A flat platform on a small cart carries two distance sensors, and staff may lift the cart (1.6 kg) by its ends. One is needed a year.

From the platform's middle, with visitors toward −y, three M4 posts pass through at (37.5, 6.9), (−33.7, 34.2) and (−21.8, −41.1), with nuts and washers above and below. The sensors are 44.5 mm wide and look toward −y, turned 8° outward. The left one's bracket, 46 mm wide, swivels on an M3 screw at (−85, −58); the right one's tab has M3 screws at (53.1, −82.2) and (63, −80.8), and its sensor is centred near x = 87. The lenses reach about y = −88. Nothing in front of them may reflect the beam.

The platform is a flat sheet with six holes, so it is laser-cut from 3 mm clear acrylic and needs no other work.

It measures 226 × 176 mm. The length covers both sensors and their brackets, which reach about 110 mm from the middle. The width puts the front edge at y = −88, level with the lenses, so no plate lies before them to throw the beam back.

Lifting is the only real load. If one end takes all 15.7 N, 79 mm from the nearest post, the bending is 1,240 N mm. Averaged over a section of 176 × 3 mm that is about 4.7 MPa, low for acrylic.

The post holes are 4.5 mm and the sensor holes 3.4 mm, as threads forced through a tight hole would crack the sheet. Corners are rounded to 2 mm.

The model, in build123d:

```python
"""Deck."""

import math
from build123d import *

M3_CLEAR = 3.4


def step(start, length, angle):
    return start[0] + length * math.cos(math.radians(angle)), start[1] + length * math.sin(math.radians(angle))


DECK_X = 10
DECK_L = 226
DECK_W = 176
DECK_T = 3
DECK_R = 2
NECK_X, POST_CIRCLE, POST_TURN = 4, 88, 9
POST_ANGLES = [POST_TURN + 120 * k for k in range(3)]
POSTS = [step((0, 0), POST_CIRCLE / 2, angle) for angle in POST_ANGLES]
POST_CLEAR = 4.5
SENSOR_SPAN = 170
SENSOR_Y = -58
SENSOR_SPLAY = 8
BRACKET_PIVOT = 11
TONGUE_SCREWS = [(-35, -8.5), (-25, -8.5)]
SENSOR_PIVOTS = [(DECK_X + side * SENSOR_SPAN / 2, SENSOR_Y) for side in (-1, 1)]
DECK_POSTS = [(NECK_X + x - DECK_X, y) for x, y in POSTS]
SENSOR_SEATS = [Pos(x, y) * Rot(0, 0, way * SENSOR_SPLAY) for (x, y), way in zip(SENSOR_PIVOTS, (-1, 1))]
TAB_SEAT = SENSOR_SEATS[1] * Pos(0, -BRACKET_PIVOT)
DECK_SCREWS = [SENSOR_SEATS[0], *[TAB_SEAT * Pos(x, y) for x, y in TONGUE_SCREWS]]

with BuildPart() as deck:
    with BuildSketch():
        RectangleRounded(DECK_L, DECK_W, DECK_R)
        with Locations(*DECK_POSTS):
            Circle(POST_CLEAR / 2, mode=Mode.SUBTRACT)
        with Locations(*[Pos(-DECK_X, 0) * place for place in DECK_SCREWS]):
            Circle(M3_CLEAR / 2, mode=Mode.SUBTRACT)
    extrude(amount=DECK_T)

result = deck.part
```
